Please design the piece that holds a small servo motor inside a robot's arm housing and lets a fitter tension its toothed belt.

Take the motor's axis as datum, with "out" toward the hatch. The motor has a 60 mm square flange, a 50 mm pilot and four M4 screws on a 70 mm circle. The driven shaft lies parallel, 45 mm inward. The housing offers a slot 15.08 mm wide and 100 mm long across the hatch. The slot's two ledges lie 14.5 mm out from the axis, each with an M5 thread, 77 mm apart. Between the ledges the opening is 64 mm. The hatch cover closes 32 mm out from the axis.

Shims on the ledges, nominally 1.5 mm, set the belt. Peak belt pull is about 100 N, plus tension. The motor weighs 1.9 kg. 1,200 a year.

The slot already guides the piece, so a flat T of 15 mm plate does the job, milled from 6061-T6. It has 0.08 mm of play in the slot, which keeps the motor square to the belt.

The body is 60 mm wide and passes the 64 mm opening with the motor attached. Two ears widen it to 90 mm and rest on the shims, 16 mm out from the axis. Adding or removing shims moves the motor straight away from the driven shaft or toward it.

The M5 screws run through the ears in the direction of the tension. Their heads are sunk 5.5 mm, because the ears end 30 mm out and the cover is only 2 mm further. The 50 mm pilot bore goes right through, so the shaft can carry its pulley on the far side. M4 threads 11 mm deep take the motor's screws. The inner corners have a 3.2 mm radius for the cutter.

The model, in OpenSCAD:

```openscad
// Motor bracket.

$fn = 96;
eps = 0.01;

POINT = tan(20);  // height of a 140 degree drill point for each mm of radius

MOTOR_PILOT = 50;
MOTOR_PCD = 70;
PILOT_LEAD = 0.5;

THREAD = 4;
THREAD_PITCH = 0.7;
THREAD_DEPTH = 11;
THREAD_DRILL = 3.3;

SCREW_CLEAR = 5.5;
SCREW_SINK = [9.5, 5.5];  // diameter, depth

BRACKET_THICK = 15;
BRACKET_EAR = [16, 30, 45];
BRACKET_SCREWS = 77;
// corners (u, v, radius)
BRACKET_OUTLINE = [
    [-31, -30, 4],
    [BRACKET_EAR[0], -30, 3.2],
    [BRACKET_EAR[0], -BRACKET_EAR[2], 0],
    [BRACKET_EAR[1], -BRACKET_EAR[2], 1],
    [BRACKET_EAR[1], BRACKET_EAR[2], 1],
    [BRACKET_EAR[0], BRACKET_EAR[2], 0],
    [BRACKET_EAR[0], 30, 3.2],
    [-31, 30, 4]
];

function xy(p) = [p[0], p[1]];
function unit(v) = v / norm(v);

// The points of a square corner, rounded by r, between the directions a and b of its sides.
function corner(here, a, b, r, steps = 24) =
    r == 0 ? [here]
    : [for (k = [0:steps])
        let (t = 90 * k / steps)
        here + r * (a + b - b * cos(t) - a * sin(t))];

function rounded(points) =
    let (n = len(points))
    [for (k = [0:n - 1])
        let (
            here = xy(points[k]),
            a = unit(xy(points[(k + n - 1) % n]) - here),
            b = unit(xy(points[(k + 1) % n]) - here)
        )
        each corner(here, a, b, points[k][2])];

// Bore right through, with a lead-in at the top face.
module motor_pilot() {
    r = MOTOR_PILOT / 2;
    rotate_extrude($fn = 192)
        polygon([
            [0, -BRACKET_THICK - 0.5],
            [r, -BRACKET_THICK - 0.5],
            [r, -PILOT_LEAD],
            [r + PILOT_LEAD, 0],
            [r + PILOT_LEAD, eps],
            [0, eps]
        ]);
}

// Blind hole down from the origin, drilled three pitches deeper than its thread.
module tapped_hole() {
    r = THREAD_DRILL / 2;
    depth = THREAD_DEPTH + 3 * THREAD_PITCH;
    rotate_extrude()
        polygon([
            [0, -depth - r * POINT],
            [r, -depth],
            [r, -THREAD_DEPTH],
            [THREAD / 2, -THREAD_DEPTH],
            [THREAD / 2, eps],
            [0, eps]
        ]);
}

// Counterbored clearance hole down from the origin, through the ear.
module screw_hole() {
    depth = BRACKET_EAR[1] - BRACKET_EAR[0] + 0.5;
    translate([0, 0, -depth])
        cylinder(d = SCREW_CLEAR, h = depth);
    translate([0, 0, -SCREW_SINK[1]])
        cylinder(d = SCREW_SINK[0], h = SCREW_SINK[1] + eps);
}

difference() {
    linear_extrude(BRACKET_THICK)
        polygon(rounded(BRACKET_OUTLINE));

    // Motor pilot
    translate([0, 0, BRACKET_THICK])
        motor_pilot();

    // Motor threads
    for (angle = [45:90:315])
        rotate([0, 0, angle])
            translate([MOTOR_PCD / 2, 0, BRACKET_THICK])
                tapped_hole();

    // Screw holes
    for (s = [-1, 1])
        translate([BRACKET_EAR[1], s * BRACKET_SCREWS / 2, BRACKET_THICK / 2])
            rotate([0, 90, 0])
                screw_hole();
}
```
